The table of a sanding machine rises and falls 107 mm on screws with motor-driven nuts. Two limit switches stop it at the ends, and this part holds both.

- It hangs from the flat underside of a frame tube 101.6 mm wide. Datum: that underside, on a line 28 mm from the tube's inner side.
- Switches: EN 50047, case 31 mm wide, each on two M4 screws 20 mm apart across the line. The screws lie 94.3 and 260.3 mm below the tube.
- The plungers face each other. Each case reaches 52 mm beyond its screws, away from its plunger.
- A striker on the table travels between the switches. It passes 2 mm in front of the plane on which their backs lie.
- Loads are small: plunger springs, cable pull and vibration.
- Fine wood dust; switches are changed in place, reached from the machine's side.
- 150 a year.

One bar for both switches fixes their spacing, and so the table's travel, in a single cut part. It is laser-cut from 6.35 mm S235, tapped, and welded under the tube by its upper end.

- **Tapped holes.** No loose nuts should have to be held behind the bar while a switch is changed, so the four M4 holes are threaded. The plate gives them 6.35 / 0.7 = 9 turns.
- **Flat front.** The striker passes only 2 mm away, so the bar has no fold or rib on that side. The plungers push mainly along its length, where a flat bar is stiff.
- **Width.** 40 mm backs the 31 mm cases with 4.5 mm to spare on each side.
- **Length.** The bar is 315 mm long and ends 55 mm below the lower screws. The lower case reaches 52 mm down, so it is backed over its whole height.

The threads are masked when the bar is painted with the frame.

The model, in CadQuery:

```python
"""Limit bar.

Heights z count up from the floor; the tube's underside, the brief's datum, lies at z = 850.8. The switches' backs lie on y = 0.
"""

import cadquery as cq

STRIP = 3.04
PLATE_6 = 6.35
T3 = 76.2
SIDES = (-1, 1)
SILL_Z = 942
SILL_T = 15
POST_TOP = SILL_Z - SILL_T
OPENING = 50
THINNEST = 3
THICKEST = 110
TABLE_RANGE = [OPENING - THICKEST, OPENING - THINNEST]
LIMIT_TIP = 31
LIMIT_PRESS = 3
STRIKER_Z = 680

heights = [STRIKER_Z + travel + s * (STRIP / 2 + LIMIT_TIP - LIMIT_PRESS) for s, travel in zip(SIDES, TABLE_RANGE)]
bottom, top = heights[0] - 55, POST_TOP - T3

result = (
    cq.Workplane("XZ")
    .moveTo(0, (bottom + top) / 2)
    .rect(40, top - bottom)
    .pushPoints([(s * 10, z) for s in SIDES for z in heights])  # EN 50047 switches
    .circle(4 / 2)
    .extrude(-PLATE_6)
)
```
